Two of these clamp the tilting drum of a dividing head to its base, 2,400 a year; each sits in a 25 mm bore, 18 mm deep from the base's side face and centred 79 mm from the tilt axis, and an M10 stud through the middle pulls it inward with up to 15 kN under a 20 mm washer. It must wedge under the drum's dovetail flank, which lies 14.5 mm below the side face at 72 mm from the tilt axis and runs 30 degrees deeper toward that axis. The bore's floor is sound iron on the side away from the axis, with a 2.5 mm hole there, 8.75 mm from the stud, that can keep the shoe from turning.

The flank lies to one side of the stud, so a plain plug would tip and jam in its bore. I make the shoe a small strap: its toe bears on the flank, and a heel on the opposite side bears on the floor.

It is turned from C45 bar to 24.6 mm, with a 10.5 mm stud hole. The toe's face is cut at 30 degrees about the tilt axis, so it follows the curved flank. The shoe is 16 mm long, and the heel stands 1.4 mm further. With the outer face 0.5 mm inside the base, the heel is 0.1 mm off the floor when the toe touches, if the shoe is central in its bore. Its 0.2 mm of play to each side lets it slide toward the axis and sink 0.2 × tan 30° = 0.12 mm further, so the heel can also land first. Either way the stud pulls between the two, and rocks the shoe until both bear.

The heel takes about half the pull, 7.8 kN on 104 mm², or 75 MPa on the iron. A 2 mm hole for a spring pin lies midway between bore and rim, with 2.5 mm of steel on either side. The shoe is blackened.

The model, in OpenSCAD:

```openscad
// Plain shoe. The origin is on the stud's axis at the outer face, 0.5 mm inside the base's side face; z points out of the base, and the tilt axis is at x = -79.

$fn = 96;

EDGE = 0.5;
RIM_R = 72.5;
RIM_HALF = 31;
FLANK = 30;
FLANK_R = 72;
GROOVE_R = RIM_R + 0.5;
CLAMP_R = 79;
STUD_HOLE = 10.5;
SHOE_D = 24.6;
SHOE_L = 16;
SHOE_OUT = 45;
FAR_DOT = 2;  // a plain shoe has a spring pin midway between bore and rim, which enters a hole in the base
FAR_DOT_R = 8.75;
HEEL_AT = 5.5;  // a shoe is a strap: it rocks in its bore until its toe bears on the dovetail and this heel on the floor
HEEL_H = 1.4;
SHOE_VEE = RIM_HALF + (GROOVE_R - FLANK_R) * tan(FLANK) - (SHOE_OUT - SHOE_L);

hole = STUD_HOLE;
pin_hole = FAR_DOT;
pin_r = FAR_DOT_R;

reach = 2 * SHOE_VEE / tan(FLANK);
eps = 0.01;

module heel_gap() {
    translate([HEEL_AT - SHOE_D, -SHOE_D / 2 - eps, -SHOE_L - HEEL_H - eps])
        cube([SHOE_D, SHOE_D + 2 * eps, HEEL_H + eps]);
}

module vee() {
    translate([-CLAMP_R, 0, 0])
        rotate_extrude($fn = 360)
            polygon([
                [GROOVE_R, -SHOE_L + SHOE_VEE],
                [GROOVE_R - reach, -SHOE_L - SHOE_VEE],
                [GROOVE_R + reach, -SHOE_L - SHOE_VEE],
            ]);
}

module shoe() {
    difference() {
        rotate_extrude()
            polygon([
                [hole / 2, -EDGE],
                [hole / 2 + EDGE, 0],
                [SHOE_D / 2 - 1.5, 0],
                [SHOE_D / 2, -1.5],
                [SHOE_D / 2, -SHOE_L - HEEL_H],
                [hole / 2, -SHOE_L - HEEL_H],
            ]);
        heel_gap();
        vee();
        translate([pin_r, 0, -SHOE_L - HEEL_H - eps])
            cylinder(d = pin_hole, h = SHOE_L + HEEL_H + 2 * eps);
    }
}

shoe();
```
